- A fuse link for 40.5 kV and 63 A has silver strips in parallel, 0.049 Ω hot. Beside them, this conductor links the far terminal to the wire that holds back a spring striker.
- Datum: outer face of the far terminal's strap, 16 mm wide with a 12 mm hole on the axis. The conductor ends on this face, within 15 mm of the axis.
- Other end: a steel eyelet on the axis, 2 mm across, from 471.4 to 477.4 mm.
- Between them: a ceramic core's 12 mm bore, filled with quartz sand after assembly.
- With the strips whole, it may take at most 1% of the load current.
- When they open, it must outlast the holding wire: 0.4 mm stainless, pulled by 79 N.
- It must then burn open itself, with at least 40 mm of conductor per kV.
- It runs at an estimated 210 °C.
- Yearly need: 20,000.

At 40 mm per kV the conductor must be at least 1,620 mm long, and 1% of the current means at least 100 × 0.049 = 4.9 Ω. A straight 0.45 mm nichrome wire, about 475 mm long, has 1.1 × 0.475 / 0.159 = 3.3 Ω, so it fails both.

I coil it instead. 93 turns on a 3 mm mean radius, at 5 mm pitch, hold about 1,810 mm. That gives 12.5 Ω, and 63 × 0.049 / 12.5 = 0.25 A at rated load. The 6.45 mm coil clears the 12 mm bore, and its open turns let sand in.

Nichrome also resists oxidation when hot. At 0.45 mm the section is 0.159 mm², against 0.126 mm² in the holding wire, which is also under tension and should part first. A breaking test must confirm that.

The lead laps the eyelet by 3 mm for a spot weld; the tail lies on the strap for brazing.

The part in FreeCAD (millimetres):

```python
"""Feed wire. A straight lead from the eyelet, an open coil down the core, and a tail that lies on the far strap.

The origin is the middle of the lead's free end, beside the eyelet. The brief's datum, the far strap's outer face,
is at z = -474.35, and the fuse link's axis at x = 0, y = -1.225.
"""

import FreeCAD as App
import Part
from FreeCAD import Vector

BODY_L, UNDERSIZE = 537, 0.5
CONTACT_L = 33.5
CAP_T = 1.2
RECESS_H = 0.5
CORE_L = 470
COLLAR_T = 0.5
STRAP_T = 0.8
FLANGE_T = 5
HOUSING_L = 51
PLUG_L = 3
EYELET_L = 6
FEED_D, COIL_R, COIL_PITCH, COIL_TURNS = 0.45, 3, 5, 93  # feed wire, 1810 long, 12.5 ohms; outlasts the holding wire
WIRE_LAP, WIRE_BEND, WIRE_TAIL = 3, 1, 13  # its ends
COIL_BLEND = 0.08  # the share of a turn that runs into each end
SHOULDER = (BODY_L - UNDERSIZE) / 2
FACE = SHOULDER + CONTACT_L
RECESS = FACE - RECESS_H
COLLAR_TOP = CORE_L / 2 + COLLAR_T
MOUTH = RECESS - CAP_T - FLANGE_T
FLOOR = MOUTH - HOUSING_L
ANCHOR = FLOOR - PLUG_L - EYELET_L
WIRE_DROP = ANCHOR + WIRE_LAP + COLLAR_TOP + STRAP_T + FEED_D / 2
WIRE_LEAD = WIRE_DROP - COIL_TURNS * COIL_PITCH - WIRE_BEND

# the coil starts on +y and runs down, towards +x first
top = App.Placement(Vector(WIRE_BEND, -COIL_R, -WIRE_LEAD - WIRE_BEND), App.Rotation(Vector(1, 1, 0), 180))


def turn(start, end):
    """The stretch of the coil between two positions, counted in turns from its top."""
    helix = Part.makeHelix(COIL_PITCH, (end - start) * COIL_PITCH, COIL_R).Edges[0]
    along = App.Placement(Vector(0, 0, start * COIL_PITCH), App.Rotation(Vector(0, 0, 1), 360 * (start % 1)))
    return helix.transformed((top * along).toMatrix())


def blend(before, after):
    """A spline from the end of one edge to the start of the next, tangent to both."""
    curve = Part.BSplineCurve()
    curve.interpolate(
        Points=[before.valueAt(before.LastParameter), after.valueAt(after.FirstParameter)],
        InitialTangent=before.tangentAt(before.LastParameter),
        FinalTangent=after.tangentAt(after.FirstParameter),
    )
    return curve.toShape()


stops = [COIL_BLEND, *range(1, COIL_TURNS), COIL_TURNS - COIL_BLEND]
coil = [turn(start, end) for start, end in zip(stops, stops[1:])]
lead = Part.makeLine(Vector(0, 0, 0), Vector(0, 0, -WIRE_LEAD))
tail = Part.makeLine(Vector(2 * WIRE_BEND, 0, -WIRE_DROP), Vector(WIRE_BEND + WIRE_TAIL, 0, -WIRE_DROP))
path = Part.Wire([lead, blend(lead, coil[0]), *coil, blend(coil[-1], tail), tail])
section = Part.Wire([Part.makeCircle(FEED_D / 2)])

result = path.makePipeShell([section], True, False)
Part.show(result)
```
